On the front of a rack chiller a small valve trims the water flow, and this knob turns it. Fingers alone must do, also against the valve's end stops.

The valve's spindle is 6 mm in diameter, knurled, and points straight out of the panel. Its end stands 30.8 mm in front of the panel's face when shut and moves 4 mm outward over four turns. Round the spindle a hexagon nut, 25.7 mm across its corners, stands 15.8 mm proud of the panel; the knob must never rub on it. A cabinet door closes 60 mm in front of the panel.

The knob stays on for the chiller's life and must not slip on the knurl. It stays dry and at room temperature, 15 to 35 °C. Our volume is 1,500 a year.

At 1,500 a year a moulded ABS knob is cheap and needs no finishing. It is 38 mm across, and eight ribs bring it to 41 mm, so fingers have a good lever and don't slip.

A solid knob would sink and cool slowly. This one is a cup, 14 mm high, with skirt, roof and hub all about 2 mm thick. Skirt, ribs and hub taper, so that both mould halves let go.

The hub holds the spindle over 8 mm. Its bore narrows from 6.05 to 5.9 mm: the spindle starts easily, then presses in, and its knurl bites into the plastic. That bite alone is too light, though. Only the inner 5.3 mm of the bore are tighter than the spindle, by 0.05 mm a side at most. Some 30 knurl teeth then press on 30 × 0.025 × 5.3 = 4 mm² of ABS, which at 40 MPa and a radius of 3 mm hold 0.5 Nm; friction adds about as much while the fit is new. Fingers that push with 50 N on either side of the ribs reach 50 N × 41 mm = 2 Nm, so a knob that is only pressed on could slip at the end stops. This one is glued as well, onto a degreased spindle: a drop of two-part acrylic adhesive in the bore spreads the 2 Nm over 150 mm² of spindle, at 4.4 MPa, and such a bond on ABS bears about 7 MPa. This needs no screw or insert. The roof's underside stops on the spindle's end and so sets the height.

When the valve is shut, the rim is 18.8 mm from the panel, 3 mm clear of the nut. Wide open, the knob's face stands 36.8 mm out, well inside the door.

CAD program (build123d, mm):

```python
"""Bypass knob. Its open rim, toward the panel, lies at z = 0; +z points away from the panel."""

from build123d import *

X, Y, Z = Vector(1, 0, 0), Vector(0, 1, 0), Vector(0, 0, 1)
CUT = Mode.SUBTRACT
ON_FLOOR = (Align.CENTER, Align.CENTER, Align.MIN)
SPINDLE_D = 6
KNOB_D, KNOB_H = 38, 14


def turned(profile, mode=Mode.ADD, foot=(0, 0, 0)):
    """Revolves diameters and heights about an upright axis."""
    with BuildSketch(Plane(foot, x_dir=X, z_dir=-Y)) as section:
        Polygon((0, profile[0][1]), *[(d / 2, z) for d, z in profile if d], (0, profile[-1][1]), align=None)
    revolve(section.sketch, Axis(foot, Z), mode=mode)


KNOB_WALL, KNOB_HUB = 2, 10

with BuildPart() as part:
    turned([(KNOB_D, 0), (KNOB_D - 1, KNOB_H - 1), (KNOB_D - 3, KNOB_H)])
    with PolarLocations(KNOB_D / 2 - 0.5, 8):  # grip ribs
        Cone(2, 1.4, KNOB_H - 2, align=ON_FLOOR)
    turned([(KNOB_D - 2 * KNOB_WALL, 0), (KNOB_D - 2 * KNOB_WALL - 1, KNOB_H - KNOB_WALL)], CUT)
    turned([(KNOB_HUB - 0.4, 4), (KNOB_HUB, KNOB_H - KNOB_WALL)])
    turned([(SPINDLE_D + 0.05, 4), (SPINDLE_D - 0.1, KNOB_H - KNOB_WALL)], CUT)  # drafted; the spindle's knurl bites into it, and is glued in with two-part acrylic

result = part.part
```
